At the outer end of each drone arm is a round motor pod with a lamp in its side. Design the window in front of that lamp.

Measure from the pod's vertical axis. The pod's outside has a radius of 26 mm. The opening is 16 mm wide and 11 mm high, with square corners. Its lower edge is the pod's open rim, which a soft gasket closes later, and its upper edge is level with the ceiling inside. Inside, the wall has a flat face 22 mm from the axis, which reaches 9.5 mm to either side of the opening's middle. A lamp board of 18 x 10 x 1 mm sits behind the window with its LEDs facing out. Another board reaches out to 18.5 mm from the axis.

The window must keep out rain and salt spray, lie flush with the pod and pass green light. The lamp board may reach 70 °C. Quantity: 1,600 a year.

Transparent, tough and safe at 70 °C points to polycarbonate, and 1,600 a year of a small curved cup suits injection moulding.

The cup is 15.8 x 10.8 mm at its back and narrows toward its front, which leaves 0.1 to 0.2 mm a side for adhesive. Its corners have a radius of 1.6 mm and the opening's are square, so the gap there is about 0.8 mm. The adhesive must be a gap-filling one that fills all four corners, and along the lower edge it must be level with the pod's rim, or water can pass between lens and gasket. Its front follows the 26 mm radius, so it lies flush. One degree of draft lets it leave the mould.

Behind it a flange, 18 mm wide and 1.2 mm thick, bears on the flat face with about 1 mm on each side of the opening. It stops the lens from being pushed out and gives the lamp board a seat. Flange and board together end 19.8 mm from the axis, 1.3 mm clear of the other board.

The walls are 1.2 mm throughout. The hollow is open at the back and about 4 mm deep in the middle, which is the room for the LEDs.

The part in FreeCAD (millimetres):

```python
"""Lens."""

import math

import FreeCAD as App
import Part
from FreeCAD import Vector

POD_D = 52
LENS_W, LENS_H, LENS_SEAT, LENS_WALL, LENS_FLANGE = 16, 11, 22, 1.2, 19
DRAFT = 1


def rounded_rectangle(width, height, radius, z):
    """A wire centred on the z axis, at height z."""
    x, y = width / 2 - radius, height / 2 - radius
    corners = ((x, y, 0), (-x, y, 90), (-x, -y, 180), (x, -y, 270))
    arcs = [Part.makeCircle(radius, Vector(cx, cy, z), Vector(0, 0, 1), a, a + 90) for cx, cy, a in corners]
    edges = []
    for arc, following in zip(arcs, arcs[1:] + arcs[:1]):
        edges += [arc, Part.makeLine(arc.Vertexes[-1].Point, following.Vertexes[0].Point)]
    return Part.Wire(edges)


def lens_cup(wall):
    """The lens's outside, or with a wall its hollow; z points out of the pod, from the seat of the flange."""
    width, height, radius = LENS_W - 0.2 - 2 * wall, LENS_H - 0.2 - 2 * wall, 1.6 - wall
    depth = POD_D / 4
    inset = depth * math.tan(math.radians(DRAFT))
    bottom = rounded_rectangle(width, height, radius, -LENS_WALL)
    top = rounded_rectangle(width - 2 * inset, height - 2 * inset, radius - inset, depth - LENS_WALL)
    cup = Part.makeLoft([bottom, top], True, True)
    pod = Part.makeCylinder(POD_D / 2 - wall, POD_D, Vector(0, -POD_D / 2, -LENS_SEAT), Vector(0, 1, 0))
    return cup.common(pod)


flange = Part.Face(rounded_rectangle(LENS_FLANGE - 1, LENS_H - 0.1, 0.5, 0)).extrude(Vector(0, 0, -LENS_WALL))
lens = lens_cup(0).fuse(flange).removeSplitter()
lens = lens.cut(lens_cup(LENS_WALL))

result = lens
Part.show(result)
```
